- Drives one rubbing disc of a screed robot at 300 rpm; 600 a year, in wet cement at its foot.
- Datum: underside of the lower bearing, z up, mm.
- Two 6002 bearings (15 × 32 × 9), undersides at z 0 and 29.3; the lower outer ring slides on a spring.
- A 15 mm lip seal runs at z −11.5 to −4.5.
- Gear above: bore 12, z 49 to 64, keyway 4 wide and 1.8 deep.
- Plastic disc below, 124 across; its bore, z −32 to −15, is free to suit. It must come off downwards.
- Torque up to 7 N m. If the disc is pressed down on one edge, 310 N acts 62 from the axis.

The disc's edge load governs: 310 N × 62 mm = 19.2 N m, next to wet cement. I turn the spindle from 303 bright bar, which resists rust and cuts well.

A 5 mm cross hole takes a spring pin that drives the disc, so the disc can pull straight off. The hole weakens the shaft, so it is 14 mm thick there and sees about 160 MPa. At 12 mm it would be about 300 MPa, beyond annealed 303's yield of some 240 MPa. Below the hole it steps down to 12 mm, and the disc bears on that step.

A 19 mm collar between the bearings sets their spacing. The 15 mm seats are 0.01 mm over size, since the inner rings turn under a standing load. A short cone leads the seal's lip on.

The gear sits on a 12 mm end with a 4 mm key. M4 threads in both ends hold gear and disc by washers.

CAD program (CadQuery, mm):

```python
"""Spindle. Here z counts from the floor; the brief's datum, the underside of the lower bearing, is at z = 52."""

import cadquery as cq

PITCH = {3: 0.5, 4: 0.7, 5: 0.8, 6: 1, 8: 1.25, 16: 1.5}
LEAD_IN = 0.5
SHAFT_FIT = 0.01

B6002 = (15, 32, 9, 20.4)
GEAR_Z = 101
GEAR_W = 15
GEAR_BORE = 12
GEAR_KEY_L = 12
GEAR_TOP = GEAR_Z + GEAR_W
GEAR_KEY_Z = GEAR_Z + GEAR_W / 2
DISC_TOP = 37
DISC_SEAT_Z = 20
PIN_SEAT_D, PIN_SEAT_LOW = 14, 28  # the spindle is thicker round the drive pin; the disc bears on the step below
CASE_LOW = 88
SPIGOT = (40, 2)
REGISTER_DEEP = SPIGOT[1] + 0.3  # the upper bearing's top lies this far up inside the gear case, whose underside is at CASE_LOW
SPINDLE_BEARING_ZS = (52, CASE_LOW + REGISTER_DEEP - B6002[2])
DRIVE_PIN = (5, 40)
DRIVE_PIN_Z = 34


def half_section(points):
    """Half the section of a round piece, as (diameter, z) corners."""
    return cq.Workplane("XZ").polyline([(d / 2, z) for d, z in points]).close()


def tapped(m, depth):
    """Blind threads: the tap drill goes two pitches deeper and ends in its point."""
    core, floor = m - PITCH[m], depth + 2 * PITCH[m]
    return half_section(
        [(0, 0), (m, 0), (m, -depth), (core, -depth), (core, -floor), (0, -floor - 0.3 * core)]
    ).revolve(360, (0, 0, 0), (0, 1, 0))


def key_seat(z, shaft, width, length, depth):
    """A closed DIN 6885 keyway on the +x side of a shaft."""
    return (
        cq.Workplane("YZ")
        .workplane(offset=shaft / 2 - depth)
        .center(0, z)
        .slot2D(length, width, 90)
        .extrude(depth + 1)
    )


low, top, end, seat, d = DISC_SEAT_Z, GEAR_TOP - 0.5, GEAR_BORE - 0.02, PIN_SEAT_D - 0.02, B6002[0] + SHAFT_FIT
collar = (SPINDLE_BEARING_ZS[0] + B6002[2], SPINDLE_BEARING_ZS[1])

spindle = half_section([
    (0, low), (end - 1, low), (end, low + LEAD_IN), (end, PIN_SEAT_LOW), (seat - 0.4, PIN_SEAT_LOW), (seat, PIN_SEAT_LOW + 0.2),
    (seat, DISC_TOP), (d, DISC_TOP + 1.5), (d, collar[0]), (19, collar[0]), (19, collar[1]),
    (d, collar[1]), (d, GEAR_Z - 1), (d - 0.6, GEAR_Z), (end, GEAR_Z), (end, top - LEAD_IN), (end - 1, top), (0, top),
]).revolve(360, (0, 0, 0), (0, 1, 0))

end_thread = tapped(4, 8)
pin_hole = cq.Workplane("YZ").center(0, DRIVE_PIN_Z).circle(DRIVE_PIN[0] / 2).extrude(PIN_SEAT_D / 2, both=True)

spindle = (
    spindle
    .cut(end_thread.rotate((0, 0, 0), (1, 0, 0), 180).translate((0, 0, low)))
    .cut(end_thread.translate((0, 0, top)))
    .cut(pin_hole)
    .cut(key_seat(GEAR_KEY_Z, GEAR_BORE, 4, GEAR_KEY_L, 2.5))
)

result = spindle
```
